A stud has to hold a cable lug against a bushing's contact with 23 kN. Measure from the contact face.

Behind the face the bushing has an M16 x 2 thread, 29 mm deep. In front come the lug's palm, 10 thick with a 17 mm hole, and a 3.5 mm spring washer. Then a brass nut begins, at 13.5 mm; its M16 x 2 thread is 19 mm long, and its hole ends at 36.5 mm. The nut is tightened to 75 N m.

The fitter puts the stud in from the nut's side, down a rubber socket 40 mm across, with ordinary hand tools, and it must stop at a definite depth. It isn't the main current path, but it touches live copper on both sides and will carry a share. 60,000 a year.

At 23 kN the M16 thread's 157 mm² carries about 150 MPa. Soft copper yields near 70 MPa. CuCr1Zr holds about 345 MPa and still conducts well, so the current that strays through the stud does little heating. It is tinned.

Each end has 25 mm of thread, with an 8 mm waist between. In the bushing the stud stops on the run-out of its thread, 4 mm short of the hole's bottom. The other end then stands 33 mm out, gives the nut 18 mm of full thread, and stays 3.5 mm off the floor of its hole.

At this volume it is cold-headed from wire, and both threads are rolled. The waist is 14.7 mm, the diameter of the blank for rolling, so it needs no cut. The header also forms the 8 mm hexagon socket, 7 mm deep. A key reaches it down the rubber socket, where a spanner on the outside would damage the thread.

The part in OpenSCAD (millimetres):

```openscad
// Stud. Seats on its thread's run-out in the bushing; a hexagon key turns it, down the rubber socket.
// z = 0 is the end inside the bushing, the contact face is at z = 25, and the nut's end is up.

$fn = 96;

THREAD = 16;
PITCH = 2;
STUD_THREAD = 25;
STUD_WAIST = 8;
STUD_CHAMFER = 1.5;
SOCKET_AF = 8;
SOCKET_DEPTH = 7;
STUD_LENGTH = 2 * STUD_THREAD + STUD_WAIST;
STUD_BLANK = THREAD - 0.65 * PITCH;

eps = 0.01;

module stud() {
    r = THREAD / 2;
    c = STUD_CHAMFER;
    difference() {
        rotate_extrude()
            polygon([
                [0, 0],
                [r - c, 0],
                [r, c],
                [r, STUD_THREAD],
                [STUD_BLANK / 2, STUD_THREAD],
                [STUD_BLANK / 2, STUD_LENGTH - STUD_THREAD],
                [r, STUD_LENGTH - STUD_THREAD],
                [r, STUD_LENGTH - c],
                [r - c, STUD_LENGTH],
                [0, STUD_LENGTH]
            ]);
        translate([0, 0, STUD_LENGTH - SOCKET_DEPTH])
            cylinder(r = SOCKET_AF / 2 / cos(30), h = SOCKET_DEPTH + eps, $fn = 6);
    }
}

stud();
```
